- Leads three wires through the fast, hollow motor shaft of a robot wrist joint, and carries the output's position ring at the far end.
- It turns with the output, up to 30 rpm; the shaft round it turns at 3,030.
- Datum: its end in the output flange, z = 0.
- Flange: 10.05 bore, z = 0 to 5, aluminium; a plastic bush lies against the end.
- Motor shaft: 11 bore, z = 6 to 77.
- On the shaft's hub: a ball bearing of 10 bore, z = 77.5 to 80.5, and a rubber lip seal for a 10 mm shaft, z = 80.5 to 83.5. Both are slid over from the far end.
- Ring's hub: 10.01 bore, z = 84.2 to 94.2, held by two M2.5 set screws.
- Wires: 7 mm abreast. The largest plug, 6.3 × 3.8, must pass.
- 1,500 a year.

The plug measures 7.4 mm across its corners and the bearing 10 mm in its bore, so the tube gets an 8 mm bore and a 1 mm wall. It is 94.5 mm long, just past the ring's hub, and keeps 0.5 mm clear of the shaft.

The seal's lip decides the material. It spins with the motor and rubs at π × 0.01 × 50.5 = 1.6 m/s, which would soon groove soft tube. Stainless 420 can be hardened, to about 48 HRC, and doesn't rust under the lip. The tube is sawn and faced, hardened, then ground centreless to 9.99 mm, so that bearing and hub slide on.

The far end tapers by 0.35 mm on the radius over 1 mm and leads the lip in without cutting it. Inside, that end has a 0.4 mm chamfer for the wires. The flange end is bonded, which suits so thin a wall. But 0.06 mm of play in 5 mm of bore lets the tube lean by 0.06 / 5 × 79 = 0.9 mm at the bearing, which would close the gap to the shaft or bend the tube and strain the bond. So the glue must set in a jig that holds the tube in line with the flange's axis. Then little more than the light drag of seal and bearing loads the joint.

The model, in FreeCAD:

```python
"""Small cable tube. Here it runs from z = -58.5, its end in the output flange, to z = 36; the brief counts from that end, so its z is 58.5 more."""

import FreeCAD as App
import Part
from FreeCAD import Vector

seam_z, spigot = -54, 11.5
rear_z, brake_plate = 2, 6
brake = 14
FIT = 0.005
TUBE_R, TUBE_BORE_R = 5, 4  # cable tube, 8 mm bore
LIP_RAMP = 0.35
LIP_RAMP_LONG = 1
HUB_END_Z = 13.7

# the stack, from the output to the cap
brake_z = rear_z + brake_plate
hub_z = brake_z + brake
tube_z = seam_z - spigot + 7
tube_end_z = hub_z + HUB_END_Z + 0.3


def profile(*corners):
    """Half section of a round piece. A corner is (r, z), or (r, z, chamfer)."""
    points = []
    for i, (r, z, *size) in enumerate(corners):
        corner = Vector(r, 0, z)
        if size:
            for other in (corners[i - 1], corners[(i + 1) % len(corners)]):
                along = Vector(other[0], 0, other[1]) - corner
                points.append(corner + along.normalize() * size[0])
        else:
            points.append(corner)
    return Part.Face(Part.makePolygon(points + points[:1]))


low, high, r = tube_z, tube_end_z, TUBE_R - FIT
section = profile((TUBE_BORE_R, low), (r, low, 0.2), (r, high - LIP_RAMP_LONG), (r - LIP_RAMP, high), (TUBE_BORE_R, high, 0.4))

result = section.revolve(Vector(0, 0, 0), Vector(0, 0, 1), 360)
Part.show(result)
```
